The upper end of a vertical ball screw needs a housing for its thrust bearings. It hangs on a back plate, and a slide runs up and down between the two.

Origin: the screw's axis at the shoulder on which the bearings stand; y points to the back plate. All in mm.

- Two 608 bearings (8 x 22 x 7), stacked from z = 0 to 14. A retainer presses on their outer rings with M3 screws at x ±15, y ±8.
- Back plate face at y = 40, with M4 threads at x ±43.5, z 4.7.
- The slide and its guide fill x ±37 from y = 17 to the plate.
- A buffer, 15 long with an M4 x 6 stud, hangs at x -29, y 8. It must meet a bracket that rises to z = -19.3.
- A sheet cover lies at x ±49.5 and y = -22.5.
- Thrust: 311 N, up or down.

1,200 a year; clean indoor air, some grease.

The slide has to pass behind the screw, so the housing is a U: a body round the bearings and two legs that reach back past the slide, 1.5 mm clear on each side. It is milled from 6061-T6 plate, which lets the bearing seat be bored square to the faces.

The buffer's length puts the underside at z = -4.3 mm. The top is at 13.7 mm, 0.3 mm below the bearings, so the retainer clamps the outer rings and not the block. That makes it 18 mm thick. The seat is 22 mm wide over an 18 mm through hole, whose ledge takes downward thrust.

Two M4 screws run through the legs. The thrust acts 40 mm ahead of the plate, and the screws are 9 mm from the block's edges: 311 x 40 / 9 / 2 = 690 N each, within an M4's reach.

Outside, the block is 98 mm wide and ends 1.5 mm short of the front cover.

CAD program (FreeCAD, mm):

```python
"""Bearing block. The brief's origin lies here at x 0, y 339, z 492.3; the axes point the same way."""

import FreeCAD as App
import Part
from FreeCAD import Vector

BACK = Vector(0, 1, 0)
UP = Vector(0, 0, 1)
DOWN = Vector(0, 0, -1)


def both(half, about=0):
    return about - half, about + half


def grid(xs, ys, zs):
    """Every point with these coordinates; each is one value or several."""
    xs, ys, zs = (v if isinstance(v, (tuple, list)) else (v,) for v in (xs, ys, zs))
    return [(x, y, z) for x in xs for y in ys for z in zs]


PITCH = {3: 0.5, 4: 0.7, 5: 0.8, 6: 1, 8: 1.25}
CLEAR = {3: 3.4, 4: 4.5, 5: 5.5, 6: 6.6, 8: 9}
BEARINGS = {"685": (5, 11, 5), "688": (8, 16, 5), "608": (8, 22, 7)}
LEAD_IN = 0.5
Z_STROKE = 100
Z_OVERRUN = 1  # the slide runs so far past each end of its stroke before it meets a buffer
Z_RANGE = (-Z_STROKE, 2 * Z_OVERRUN)  # from buffer to buffer
RAIL_15_TOP = 16
BUFFER, SMALL_BUFFER, BUFFER_STUD = 15, 10, 6
PLATE_T = 7
SHROUD_HALF = 51
SHROUD_T = 1.5
BACK_Y, BACK_HALF = (379, 389), SHROUD_HALF - SHROUD_T
Z_FOOT_Z = (333, 341)
SCREW_Y = 339
SLIDE_Y, SLIDE_HALF = BACK_Y[0] - RAIL_15_TOP - PLATE_T, 37
ARM_Z = both(10, Z_FOOT_Z[1] + SMALL_BUFFER - Z_RANGE[0] + 10)
BRACKET_Y = 321
BEARING_Z = (ARM_Z[1] + Z_RANGE[1] + BUFFER, 506)
LEG_X, LEG_Y = both(43.5), 347
Z_BUFFER = (-29, 347)
RETAINER_X = 15
RETAINER_Y = 8


def holes(shape, points, way, d, depth):
    for p in points:
        shape = shape.cut(Part.makeCylinder(d / 2, depth, Vector(*p), way))
    return shape


def mouths(shape, points, way, outer, inner):
    for p in points:
        shape = shape.cut(Part.makeCone(outer / 2, inner / 2, (outer - inner) / 2, Vector(*p), way))
    return shape


def seats(shape, points, way, d, depth):
    """Fitting bores with a lead-in."""
    shape = holes(shape, points, way, d, depth)
    return mouths(shape, points, way, d + 2 * LEAD_IN, d - 2 * LEAD_IN)


def tapped(shape, points, way, thread, depth):
    """Blind threads, drilled three pitches deeper."""
    shape = holes(shape, points, way, round(thread - PITCH[thread], 1), depth + 3 * PITCH[thread])
    return holes(shape, points, way, thread, depth)


def symmetric(points, z):
    """An outline from its right half."""
    points = [*points, *((-x, y) for x, y in reversed(points))]
    return Part.Face(Part.makePolygon([Vector(x, y, z) for x, y in points + points[:1]]))


LEG_Z = sum(BEARING_Z) / 2

BEARING_PROUD = 0.3
SHOULDER_Z = BEARING_Z[1] + BEARING_PROUD - 2 * BEARINGS["608"][2]

bottom, top = BEARING_Z

plan = symmetric([(24, BRACKET_Y - 3), (36, 330), (36, LEG_Y), (BACK_HALF - 0.5, LEG_Y), (BACK_HALF - 0.5, BACK_Y[0])], bottom)
housing = plan.extrude(Vector(0, 0, top - bottom))
corners = [e for e in housing.Edges
           if abs(abs(e.CenterOfMass.x) - 36) < 0.01 and abs(e.CenterOfMass.y - LEG_Y) < 0.01]
housing = housing.makeFillet(3.5, corners)

# the slide passes here
width = 2 * SLIDE_HALF + 3
passage = Part.makeBox(width, 60, top - bottom, Vector(-width / 2, SLIDE_Y + 28.5 - 30, bottom))
passage = passage.makeFillet(3.5, [e for e in passage.Edges if e.BoundBox.ZLength > 1])
housing = housing.cut(passage)

housing = seats(housing, [(0, SCREW_Y, top)], DOWN, BEARINGS["608"][1], top - SHOULDER_Z)
housing = holes(housing, [(0, SCREW_Y, top)], DOWN, 18, top - bottom)
housing = tapped(housing, grid(both(RETAINER_X), both(RETAINER_Y, SCREW_Y), top), DOWN, 3, 7)
housing = tapped(housing, [(*Z_BUFFER, bottom)], UP, 4, BUFFER_STUD + 1)
housing = holes(housing, grid(LEG_X, LEG_Y, LEG_Z), BACK, CLEAR[4], BACK_Y[0] - LEG_Y)

result = housing.removeSplitter()
Part.show(result)
```
